The gearbox of a toy tank reduces 81:1 in four equal steps, with all shafts in one row 8 mm apart. I need one gear design that serves all three intermediate shafts. Each copy sits 2.3 mm further along its shaft than the one before.

- **Teeth:** 20° involute, module 0.5. The motor's pinion has 8 teeth with a profile shift of +0.4; the output wheel has 24, with −0.4, and is 1.8 mm wide.
- **Shafts:** fixed steel pins of 1 mm. Posts hold them and leave 4.3 mm between their ends.
- **Neighbours:** the wheel must pass a post on the next shaft, up to 2.9 mm across.
- **Load:** 47 mN m at the output wheel when stalled. Motor speed is 12,000 rpm. Greased, indoors.

Six per tank make 600,000 a year.

Four equal steps to 81 are 3:1 each, so the gear joins a 24-tooth wheel to an 8-tooth pinion. Acetal runs well on steel pins, and moulding makes both sets of teeth in one shot.

The last pinion carries most: 47 / 6 = 7.8 N at the tooth. Over a 1.8 mm face, with an assumed form factor of 0.3, that is 7.8 / (1.8 × 0.5 × 0.3) = 29 MPa, about half of what acetal bears.

The pinion's +0.4 shift thickens its feet and leaves 0.97 mm of wall round the 1.1 mm bore. The wheel takes −0.4, which keeps the centres at 8 mm. At 12.7 mm across, it passes the next post with 0.2 mm to spare.

The wheel is 1.8 mm wide and the pinion 2.3 mm long, so neighbouring wheels keep 0.5 mm apart. The total of 4.1 mm leaves 0.2 mm of end play.

The model, in FreeCAD:

```python
"""Compound gear."""

import math
import FreeCAD as App
import Part
from FreeCAD import Vector

MODULE = 0.5
PINION, WHEEL, SHIFT, BACKLASH = 8, 24, 0.4, 0.1
ADDENDUM, PINION_ADDENDUM, DEDENDUM = 1.1, 0.9, 1.35  # long teeth: their contact ratio is 1.2 with the play of both bores taken up
PIN_D = 1
GEAR_PLAY = 0.1
LEAD_IN = 0.3
FACE_W = 1.8
LAYER = 2.3


def rod(a, b, d):
    """A cylinder from point a to point b."""
    way = b - a
    return Part.makeCylinder(d / 2, way.Length, a, way)


def bore(a, b, d):
    """A hole from a to b, with a lead-in at a."""
    return rod(a, b, d).fuse(Part.makeCone(d / 2 + LEAD_IN, d / 2, LEAD_IN, a, b - a))


def gear_outline(teeth, shift, phase=0.0):
    """An involute gear with a tooth at the angle phase. A pinion's tips are shortened, to keep a land."""
    pitch, alpha = MODULE * teeth / 2, math.radians(20)
    base, root = pitch * math.cos(alpha), pitch + MODULE * (shift - DEDENDUM)
    tip = pitch + MODULE * (shift + (PINION_ADDENDUM if teeth == PINION else ADDENDUM))

    def involute(a):
        return math.tan(a) - a

    def half(r):
        thickness = MODULE * (math.pi / 2 + 2 * shift * math.tan(alpha)) - BACKLASH / 2
        return thickness / (2 * pitch) + involute(alpha) - involute(math.acos(min(base / r, 1)))

    def at(r, side, n):
        angle = math.radians(phase + 360 * n / teeth) + side * half(r)
        return Vector(r * math.cos(angle), r * math.sin(angle), 0)

    radii = [max(base, root), (max(base, root) + tip) / 2, tip]
    edges = []
    for k in range(teeth):
        edges += [
            Part.Arc(*[at(r, -1, k) for r in radii]).toShape(),
            Part.LineSegment(at(tip, -1, k), at(tip, 1, k)).toShape(),
            Part.Arc(*[at(r, 1, k) for r in radii[::-1]]).toShape(),
        ]
        gap = [at(radii[0], 1, k), at(root, 1, k), at(root, -1, k + 1), at(radii[0], -1, k + 1)]
        edges += [Part.LineSegment(a, b).toShape() for a, b in zip(gap, gap[1:]) if (a - b).Length > 1e-6]
    return Part.Face(Part.Wire(edges))


wheel_shift = -SHIFT
face = FACE_W
pinion_length = LAYER

wheel = gear_outline(WHEEL, wheel_shift, 180 / WHEEL).extrude(Vector(0, 0, face))
pinion = gear_outline(PINION, SHIFT).extrude(Vector(0, 0, -pinion_length))
part = wheel.fuse(pinion).removeSplitter()
part = part.cut(bore(Vector(0, 0, -pinion_length), Vector(0, 0, face), PIN_D + GEAR_PLAY))

result = part.removeSplitter()
Part.show(result)
```
